A 4.8 kg battery pack rides in a metal tray in a robot that jolts over grain, and it needs padding that stays on the pack when it is changed. The pack is 140 wide, 86 high and 170 long, with its four long edges rounded at 6 mm. The tray leaves 4 mm at each side and is to hold the pack 4 mm off its floor. A strap along the top, 32 mm wide where it bears, presses from 3 mm above the pack. Finger grips and a plug socket in the pack's top, between 30 mm ahead of its middle and 30 mm behind and at one rear corner from 68 mm behind, must stay free. Each robot takes two pads, so 600 are needed a year.

Padding is needed on four sides at once, so each cushion is one foam band that wraps round the pack and is bonded to it. It then comes out with the pack and can't be left behind.

The foam is 4 mm thick, which fills the side gaps. Under the strap it is squeezed by 1 mm, so the pack can't rattle.

A width of 30 mm lets one band lie ahead of the finger grips and one between grips and socket. Underneath, the two carry the pack's 4.8 x 9.81 = 47 N and the strap's push. With a soft foam that takes 15 kPa at 25% squeeze, that push is at most 15 kPa x 2 x 32 x 30 mm = 29 N. Together this is 76 N on 2 x 127 x 30 mm, or about 10 kPa, which such foam bears without going flat.

The band is a plain strip, cut on a steel-rule die. Its ends meet under the pack with a 1 mm gap, so small differences in length don't make it buckle, and the pack's weight holds the ends down.

The model, in CadQuery:

```python
"""Cushion: x runs across the pack and y up, both from its middle; z runs along the pack, from one edge of the band."""

import cadquery as cq

BATTERY = (140, 170, 86)
BATTERY_EDGE_R = 6
CUSHION_T = 4
CUSHION_W = 30
CUSHION_SEAM = 1

battery = (
    cq.Workplane("XY")
    .rect(BATTERY[0], BATTERY[2])
    .extrude(CUSHION_W)
    .edges("|Z")
    .fillet(BATTERY_EDGE_R)
)
seam = (
    cq.Workplane("XY")
    .center(0, -BATTERY[2] / 2)
    .rect(CUSHION_SEAM, BATTERY[2])
    .extrude(CUSHION_W)
)

cushion = (
    cq.Workplane("XY")
    .rect(BATTERY[0] + 2 * CUSHION_T, BATTERY[2] + 2 * CUSHION_T)
    .extrude(CUSHION_W)
    .edges("|Z")
    .fillet(BATTERY_EDGE_R + CUSHION_T)
    .cut(battery)
    .cut(seam)
)

result = cushion
```
